A ten-pole rotor has its magnets glued to a steel core of 109 mm diameter. A locating piece between each two poles must place them while the glue sets.

- Magnets: arcs of 32°, 6 mm thick and 27.8 mm long, in four rows at a pitch of 28 mm. Each row is turned by 1.5° from the one before.
- Between two poles this leaves a gap of 3.8 mm at the core's surface.
- Rings stand at both ends of the rows, 112 mm apart.
- A band is wound over the magnets, and the piece must stay clear of it.
- The core may be drilled, no deeper than 3 mm.
- The piece must not carry magnetic flux from pole to pole.
- 3000 rpm, about 100 °C.
- 30,000 a year.

One strip serves all four rows, so pitch and stagger come from a single moulding and not from the fitter's eye. PBT-GF30 is non-magnetic and stands the heat.

The strip is 111 mm long and 3.5 mm wide, which leaves 0.3 mm in the gap between magnets. It is made of four steps at a pitch of 28 mm, displaced by about 1.4 mm each: 54.5 mm × 1.5° in radians. The steps give each row its angle, and their shoulders also stop the magnets lengthwise.

Its underside follows the core's curve. The top is flat and 2.4 mm high, well under the 6 mm magnets, so the band never touches it. Two pegs, a round one of 2.9 mm in the first step and an oblong one in the last, enter 3 mm holes in the core and fix the strip's place and direction. Their ends are chamfered by 0.4 mm to find the holes. They are loose in them, so the strip is glued to the core as well: at 3000 rpm its 1.5 g pull outward with about 8 N, which would otherwise carry it to the band. The flat top is also the mould's parting face.

Length and pegs allow for the moulding's errors. At 112 mm the strip would have no play between the rings, yet a moulding of this length varies by about 0.2 mm, and at 100 °C it outgrows the steel by another 0.1 mm; a long one would keep a ring from its place. Each end is therefore cut back by 0.5 mm. The pegs stand 84 mm apart, and over that distance the same 0.3 mm comes to 0.23 mm. Two round pegs would forgive only 0.1 mm. So the oblong one is 1.5 mm along the strip and 2.9 mm across it, with round ends: it can shift by 0.27 mm in its hole, and with the round peg's 0.05 mm the pair forgives 0.32 mm. Flats on a round peg, 1.5 mm apart, would give only 0.14 mm, as their corners soon meet the hole.

The part in build123d (millimetres):

```python
"""Magnet strip. It lies on the core, along y. Its steps set the rows' stagger, and stop each magnet lengthwise."""

import math
from build123d import *

CORE_L = 112
MAGNET_ROWS = 4
SKEW = 1.5
ROTOR_CORE_D = 109
RING_T = 5
ROW_L = CORE_L / MAGNET_ROWS
STRIP_W = 3.5
STRIP_T = 2.4
END_PLAY = 0.5  # between the strip and each ring
PEG_D = 2.9
PEG_SLIM = 1.5  # of the oblong peg, along the strip; it forgives errors in the pegs' distance
ROTOR_L = CORE_L + 2 * RING_T


def polar(r, angle):
    return r * math.cos(math.radians(angle)), r * math.sin(math.radians(angle))


STRIP_STEPS = [(polar(ROTOR_CORE_D / 2, (row - (MAGNET_ROWS - 1) / 2) * SKEW)[1], (row + 0.5) * ROW_L - CORE_L / 2) for row in range(MAGNET_ROWS)]
STRIP_PEGS = [STRIP_STEPS[0], STRIP_STEPS[-1]]

with BuildPart() as strip:
    with BuildSketch(Plane.XY.offset(STRIP_T)):
        with Locations(*STRIP_STEPS):
            Rectangle(STRIP_W, ROW_L)
        Rectangle(MAGNET_ROWS * STRIP_W, CORE_L - 2 * END_PLAY, mode=Mode.INTERSECT)
    extrude(amount=-2 * STRIP_T)
    with Locations((0, 0, -ROTOR_CORE_D / 2)):
        Cylinder(ROTOR_CORE_D / 2, ROTOR_L, rotation=(90, 0, 0), mode=Mode.SUBTRACT)
    with Locations(STRIP_PEGS[0]):
        Cylinder(PEG_D / 2, 2 * STRIP_T)
    with BuildSketch(Plane.XY.offset(STRIP_T)):
        with Locations(STRIP_PEGS[1]):
            SlotOverall(PEG_D, PEG_SLIM)
    extrude(amount=-2 * STRIP_T)
    chamfer(strip.edges().group_by(Axis.Z)[0], 0.4)

result = strip.part
```
